Where a painting robot's wrist begins to turn, a bearing sits flush in the end of a fixed collar. A ring must hold the bearing in and carry the seal that keeps grease in and paint out.

Heights are from the collar's end face, outward.

- Collar: 171 mm across at the face, twelve M3 threads on a 163 mm circle.
- Bearing: outer ring 156 mm outside and about 148 mm inside, face at 0. It must be clamped without rocking.
- Turning seal track: 150 mm across, from 1.5 to 7.5.
- Seal: PTFE lip, 2.5 mm in section and 3.6 mm wide, shrinking a little in the cold. No other part covers it or holds it in.
- Tilting moment on the bearing up to about 100 N m.
- Daily wiping with solvent.
- 400 a year.

Clamping comes first. The ring's inner face stands 0.2 mm proud, from 151.6 to 155 mm across, so it bears on the bearing alone and not on the collar. Liquid gasket fills the gap, or grease would creep out there and solvent in. Twelve M3 screws could press with about 27 kN, but they stand 4 mm outside the edge of the raised face, on which the ring rolls. With a second moment of about 236 mm⁴ the ring would roll by 27 000 × 4 / 2π × 81 / (210 000 × 236) = 0.028 rad, and its outer edge would drop 0.2 mm, onto the collar. So they are tightened to only 0.6 N m, which gives about 12 kN and a drop of 0.1 mm, while 100 N m of tilt asks for 4 × 100 / 0.156 = 2.6 kN.

The seal has nothing in front of it, so it snaps into a groove 155 mm across and 4 mm wide, behind a rim 0.5 mm high and 1 mm thick. A plain pocket would let it creep out in the cold.

The ring is 7 mm thick and 171 mm across, level with the collar. The screw heads are sunk 3 mm, and about 1 mm of metal is left on each side of their seats, which is why the ring is steel. The holes are a close 3.2 mm, as they also centre the seal. It is turned from tube, drilled and blackened.

The part in CadQuery (millimetres):

```python
"""J4 ring. J4 is the wrist's first joint; z runs outward along its axis, and the collar's end face lies at z = -59."""

import cadquery as cq

COLLAR_FRONT = -59
RING_4 = (171, COLLAR_FRONT, -52)  # diameter, from, to
RING_4_CIRCLE = 163
BEARING_140_OUTER = 156
WRIST_SEAL = (2.5, 3.6)  # section and width of a PTFE lip seal
SEAL_RIM, SEAL_ROOM = (0.5, 1), 4  # no flange covers the J4 seal, so it snaps behind a rim: height and width of that rim, and width of the groove
J4_SLEEVE = (150, -57.5, 6)  # track, from, length
RING_RELIEF = 0.2  # a ring clears its housing, so that its screws squeeze the bearing
LEAD_IN = 0.5
SMALL_LEAD_IN = 0.3  # on the short steps
SCREW_HOLE, COUNTERBORE, SUNK = 3.2, 6, 3  # Close holes, which centre the seal within 0.1.

d, start, end = RING_4
outside = d / 2
bore = (J4_SLEEVE[0] + 1) / 2
groove = J4_SLEEVE[0] / 2 + WRIST_SEAL[0]
rim = groove - SEAL_RIM[0]
J4_SEAL_FACE = end - SEAL_RIM[1]
floor = J4_SEAL_FACE - SEAL_ROOM
land = (BEARING_140_OUTER - 1) / 2  # presses on the bearing's outer ring
relief = start + RING_RELIEF

# The half section, as (radius, z)
points = [
    (bore + SMALL_LEAD_IN, start),
    (land, start),
    (land + 1.5, relief),
    (outside - LEAD_IN, relief),
    (outside, relief + LEAD_IN),
    (outside, end - LEAD_IN),
    (outside - LEAD_IN, end),
    (rim + LEAD_IN, end),
    (rim, end - LEAD_IN),
    (rim, J4_SEAL_FACE),
    (groove, J4_SEAL_FACE),
    (groove, floor),
    (bore + SMALL_LEAD_IN, floor),
    (bore, floor - SMALL_LEAD_IN),
    (bore, start + SMALL_LEAD_IN),
]

ring = cq.Workplane("XZ").polyline(points).close().revolve(360, (0, 0, 0), (0, 1, 0))

# ring screws
result = (
    ring.faces(">Z")
    .workplane(origin=(0, 0, end))
    .polarArray(RING_4_CIRCLE / 2, 0, 360, 12)
    .cboreHole(SCREW_HOLE, COUNTERBORE, SUNK)
)
```
